- One of two identical panels that hold a toy's gear motor between them. 40,000 a year.
- Datum: the motor's shaft axis, which passes through the panel.
- The gearbox face against it is 22.5 wide. On one side of the toy it has a 9 mm ring round the shaft, 0.4 high; on the other a 4 mm peg, 11 above the shaft and 2 high. One panel must suit both.
- A crank hub, 8.6 in diameter, turns on the shaft and reaches 2.1 mm into the panel's thickness from outside.
- Front and back panels have inner faces 11.35 from the axis, and slots 3 x 8.6 at heights -2 and 18.
- The motor's strap, 6 wide, begins 28 above the shaft, on some units as low as 26, and stands proud of the gearbox. Its hooks begin at 30.
- With 50 N on one leg, the hub sags 0.3 mm and presses on the panel with about 80 N.

The panel has to locate a gearbox, catch an overloaded hub and tie two other panels together. A flat plate of 3 mm plywood, laser-cut, does all three.

A 9.2 mm hole fits the ring with 0.1 mm of play and leaves the hub 0.3 mm clear. In walking nothing rubs; under a leaning hand the hub lands at 80 / (8.6 x 2.1) = 4.4 MPa. A 4.2 mm hole takes the peg. Both holes are in every panel, so left and right are the same piece.

The top edge stops at height 27, below the hooks, and a notch 12 wide and 2 deep clears the strap's foot.

Four tabs, 8.8 wide, grip slots that are 0.2 shorter. Four tabs, two from each panel, enter one plate at once. Their slits therefore turn outward by 4.5 mm, which softens each prong to about 13 N.

CAD program (CadQuery, mm):

```python
"""Torso side."""

import cadquery as cq

PLY = 3  # slots are cut to the thickness of the batch
TAB = 8.8
LEAD_IN, LEAD_IN_L = 0.25, 0.7  # a tab's tip tapers by 20 degrees, so that it doesn't lock on the slot's edge
PRONG, SLIT = 2.6, 0.25  # two slits make a tab's flanks springy
SLIT_DEPTH, SLIT_HOOK = 2.5, 2.1
TORSO_HOOK = 4.5  # softer prongs, 13 N each, where four tabs go in at once
FIT = 0.1  # play at a face that only locates
TT_W = 22.5
TT_PEG_AT = 11
TT_RING = 9
TT_PEG = 4
DEPTH = TT_W + 2 * FIT  # between front and back plate, which shut the gearbox in
TORSO_LOW = -11
TORSO_TABS = (-2, 18)
TORSO_TOP, NOTCH_W, NOTCH_H = 27, 12, 2  # a torso side ends under the motor's hooks, with a notch for the strap


def tab(width):
    """A tab that points to +y from the middle of its root."""
    flank, tip, taper = width / 2, width / 2 - LEAD_IN, PLY - LEAD_IN_L
    points = [(-flank, 0), (flank, 0), (flank, taper), (tip, PLY), (-tip, PLY), (-flank, taper)]
    return cq.Workplane("XY").polyline(points).close().extrude(PLY)


def slits(width, hook=SLIT_HOOK):
    """The two slits of such a tab, which run on into the plate and turn outward."""
    inner, low = width / 2 - PRONG - SLIT / 2, -(SLIT_DEPTH + SLIT / 2)
    outer = inner + hook + SLIT / 2
    points = [
        (inner, low),
        (outer, low),
        (outer, low + SLIT),
        (inner + SLIT, low + SLIT),
        (inner + SLIT, PLY),
        (inner, PLY),
    ]
    return cq.Workplane("XY").polyline(points).close().extrude(PLY).mirror("YZ", union=True)


def edge(x, y, way):
    """Where a tab stands, and the way it points: 0 up, 90 left, 180 down, -90 right."""
    return cq.Location((x, y, 0), (0, 0, 1), way)


side = (
    cq.Workplane("XY")
    .moveTo(0, (TORSO_LOW + TORSO_TOP) / 2)
    .rect(DEPTH, TORSO_TOP - TORSO_LOW)
    .moveTo(0, 0)
    .circle(TT_RING / 2 + FIT)  # mates with the TT gearbox's ring on the right
    .moveTo(0, TT_PEG_AT)  # and with its peg on the left
    .circle(TT_PEG / 2 + FIT)
    .extrude(PLY)
    .cut(cq.Workplane("XY").moveTo(0, TORSO_TOP).rect(NOTCH_W, 2 * NOTCH_H).extrude(PLY))
)
for end in (-1, 1):
    for height in TORSO_TABS:
        place = edge(end * DEPTH / 2, height, -90 * end)
        side = side.union(tab(TAB).val().moved(place)).cut(slits(TAB, TORSO_HOOK).val().moved(place))

result = side
```
